Twelve of these, one on each stator tooth, drive an eight-pole servo motor. Four in series make a phase, in star, on a 200 V supply; keep the induced voltage below 160 V between lines at 3000 rpm (200 Hz). Each turn links about 0.92 mWb at its peak. Rated current is 6.7 A.

The tooth is 55 long and, with its film, 11.5 wide. Plastic caps add 3.6 at each end. Along the tooth, measured from the motor's axis, wire may lie between 41.1 and 51.25. The next teeth stand at 30° and carry the same winding, and a needle about 2.5 wide must still pass between the two when the last turn goes on.

Both tails must end at the rear, 9.5 behind the core and 45 from the axis. The motor is closed and has no fan. 240,000 a year.

Voltage limits the turns. One turn induces 1257 × 0.00092 / √2 = 0.82 V, so 26 turns in four coils give 85 V a phase and 147 V between lines. Twenty-nine turns would pass 160 V.

The wire is enamelled copper of 1.1, the size that lets 26 turns fit beside the needle's lane. A coil takes about 4.1 m, or 0.10 Ω hot, and loses 4.6 W at 6.7 A.

The wire is bent round the tooth turn by turn, at a pitch of 1.2, in four layers. The outermost layer stays near the yoke, where the slot is widest. That keeps a lane of 2.7 between neighbouring coils.

The innermost bends have a 2 mm radius, and each further layer adds 1.2, so the layers nest over the caps. The wire passes along the tooth 52 times, an even number, so both tails come out at the rear. Varnish then fixes the turns.

The part in build123d (millimetres):

```python
"""Coil."""

from math import radians, tan
from build123d import *

SHEET = 0.5
SHEETS = 110
CORE_L = SHEET * SHEETS
TOOTH_W = 11
LINER_T = 0.25
CAP_H = 3.6
WIRE, ENAMEL, WIRE_PITCH, WIRE_BEND, FIRST_TURN_Y = 1.1, 0.02, 1.2, 2, 50.6
LAYERS = ((0, 7), (7, 1), (1, 7), (5, 0))  # first and last place of each layer, from the yoke: 26 turns, and a lane of 2.7 for the winding needle
TAIL_H, TAIL_Y = 9.5, 45


def lean(height, angle):
    return height * tan(radians(angle))


def coil_path():
    """The wire's corners, each with its bend radius. Odd layers step along at the rear end, even layers at the front."""
    sides = []
    for layer, (first, last) in enumerate(LAYERS):
        step = 1 if last > first else -1
        run = [(hand, place, layer) for place in range(first, last + step, step) for hand in (step, -step)]
        sides += run[1:] if layer else run
    sides.pop()
    reach = CORE_L / 2 + CAP_H + WIRE / 2 + 0.05

    def corner(side, end, height):
        hand, place, layer = side
        return (hand * (TOOTH_W / 2 + LINER_T + WIRE_PITCH * (layer + 0.5)), FIRST_TURN_Y - place * WIRE_PITCH, end * height), WIRE_BEND + layer * WIRE_PITCH

    def tail(side):
        (x, y, z), _ = corner(side, 1, CORE_L / 2 + TAIL_H)
        return [((x, TAIL_Y, z), 0), ((x, y, z), WIRE_BEND)]

    path = tail(sides[0])
    for side, following in zip(sides, sides[1:]):
        height = reach + following[2] * WIRE_PITCH
        path += [corner(side, -side[0], height), corner(following, -side[0], height)]
    return path + tail(sides[-1])[::-1]


path = [(Vector(p), r) for p, r in coil_path()]
with BuildPart() as coil:
    with BuildLine() as wire:
        start = path[0][0]
        for (before, _), (corner, radius), (after, _) in zip(path, path[1:], path[2:]):
            into, out = (corner - before).normalized(), (after - corner).normalized()
            setback = lean(radius, into.get_angle(out) / 2)
            Line(start, corner - into * setback)
            start = corner + out * setback
            TangentArc(corner - into * setback, start, tangent=into)
        Line(start, path[-1][0])
    with BuildSketch(Plane(path[0][0], z_dir=(0, 1, 0))):
        Circle(WIRE / 2 + ENAMEL)
    sweep(path=wire.wire())

result = coil.part
```
